The disc is the structural middle of a swivelling vacuum cup. Take the centre of its 15.95 mm ball as the datum. Above, a flange 43 mm across sits with its face 1 mm over the datum, held by three M4 x 8 screws on a 29 mm circle. A ring 18.85 mm across hangs from that flange to 0.5 mm below the datum and needs a pilot. An O-ring, 15.5 x 2, seals round the ball beneath it. The ball swings 22 degrees, has a 5.2 mm air mouth at its foot, and pushes down when the cup lands. Below, a 3 mm plate, 72 mm across with a 20.3 mm bore, is bonded flush into the back of a rubber pad, which is 80 mm across there and needs backing over its whole width. The plate is held by four M4 x 8 screws on a 55 mm circle and sealed by a 64 x 2 O-ring; its face may lie up to 12 mm under the datum. Each screw enters 5 mm. The pull test is 1,000 N. We make 2,000 a year.

Turned 6061-T6 keeps the largest metal piece light, and its anodised surface, greased, serves as the ball's lower seat.

The thickness follows from the screws. Their holes must be blind, or vacuum would leak through them. A hole drilled 9.2 mm deep with a 0.6 mm point leaves 1.2 mm of metal in an 11 mm disc. That puts the plate's face 10 mm below the ball's centre.

One 18.9 mm pocket, 3.8 mm deep, does two jobs: its upper part pilots the ring and its lower part holds the ball's O-ring, squeezed by about a sixth. Pocket and seat are cut in one chucking to run true. The 11 mm air hole is wide enough for the ball's mouth at full swing, and a 1 mm blend keeps its edge off the ball.

Underneath, a 20 mm boss centres the plate. The O-ring's groove is 1.6 mm deep, a fifth less than the cord, and its inner wall stretches the ring slightly so that it stays in during a pad change.

CAD program (build123d, mm):

```python
"""Disc. Backs the pad; its pocket holds the ball seal, over the ball's lower seat. Origin: the middle of the face on the pad."""

from math import radians, sqrt, tan
from build123d import *

EDGE = 0.3  # broken edges and small lead-ins
LEAD = 0.5  # lead-ins
POINT = 140  # degrees, carbide drills
PAD_SCREWS = 4
PAD_CIRCLE = 55
SCREW_D = 4
SCREW_CLEAR_D = 4.5
SCREW_CORE_D = 3.3
SCREW_TAP_DEPTH = 8.1  # to the tap's tip; 6 of full thread behind a lead of three pitches
SCREW_DRILL_DEPTH = 9.2
DISC_D = 83
DISC_T = 11
DISC_TOP_D = 74
DISC_BEVEL_H = 4
BOSS_D = 20  # pilot for the pad plate
BOSS_H = 2.5
POCKET_D = 18.9  # its wall squeezes the ball seal by a sixth
POCKET_DEPTH = 3.8  # its floor carries the ball seal
AIR_HOLE_D = 11  # the ball's mouth stays inside it at full swing
GROOVE_D = 67  # mean; its inner wall stretches the ring a little, so that it stays in
GROOVE_W = 2.6
GROOVE_DEPTH = 1.6  # squeezes the ring by a fifth
FLANGE_SCREWS = 3
FLANGE_CIRCLE = 29
SEAT_D = 16
SEAT_R = 1  # blends the seat into the air hole, so that no edge bears on the ball
BALL_SUNK = 1  # centre below the disc's top


def point_h(d):
    """The height of a drill's point."""
    return d / 2 / tan(radians(POINT / 2))


def on_sphere(d, r):
    """The height over the centre at which a sphere of diameter d has the radius r."""
    return sqrt(d * d / 4 - r * r)


def tapped_hole(mouth_d, d, tap_depth, core_d, depth):
    """The room of a countersunk, tapped blind hole, from z = 0 down."""
    with BuildPart() as hole:
        with BuildSketch(Plane.XZ):
            Polygon((0, 0), (0, -depth - point_h(core_d)), (core_d / 2, -depth), (core_d / 2, -tap_depth), (d / 2, -tap_depth),
                    (d / 2, (d - mouth_d) / 2), (mouth_d / 2, 0), align=None)
        revolve(axis=Axis.Z)
    return hole.part


floor, centre = DISC_T - POCKET_DEPTH, DISC_T - BALL_SUNK
mouth = (on_sphere(SEAT_D, centre - floor), floor)
foot = (AIR_HOLE_D / 2, centre - on_sphere(SEAT_D, AIR_HOLE_D / 2))
screw_hole = tapped_hole(SCREW_CLEAR_D, SCREW_D, SCREW_TAP_DEPTH, SCREW_CORE_D, SCREW_DRILL_DEPTH)
with BuildPart() as disc:
    with BuildSketch(Plane.XZ) as section:
        with BuildLine():
            Polyline(foot, (AIR_HOLE_D / 2, LEAD - BOSS_H), (AIR_HOLE_D / 2 + LEAD, -BOSS_H), (BOSS_D / 2 - LEAD, -BOSS_H), (BOSS_D / 2, LEAD - BOSS_H),
                     (BOSS_D / 2, 0), (DISC_D / 2 - LEAD, 0), (DISC_D / 2, LEAD), (DISC_D / 2, DISC_T - DISC_BEVEL_H), (DISC_TOP_D / 2, DISC_T),
                     (POCKET_D / 2 + EDGE, DISC_T), (POCKET_D / 2, DISC_T - LEAD), (POCKET_D / 2, floor), mouth)
            RadiusArc(mouth, foot, SEAT_D / 2)
        make_face()
        fillet(section.vertices().sort_by_distance(foot)[0], SEAT_R)
        with Locations((GROOVE_D / 2, GROOVE_DEPTH / 2)):
            Rectangle(GROOVE_W, GROOVE_DEPTH, mode=Mode.SUBTRACT)
    revolve(axis=Axis.Z)
    with Locations((0, 0, DISC_T)), PolarLocations(FLANGE_CIRCLE / 2, FLANGE_SCREWS):
        add(screw_hole, mode=Mode.SUBTRACT)
    with PolarLocations(PAD_CIRCLE / 2, PAD_SCREWS):
        add(screw_hole, rotation=(180, 0, 0), mode=Mode.SUBTRACT)

result = disc.part
```
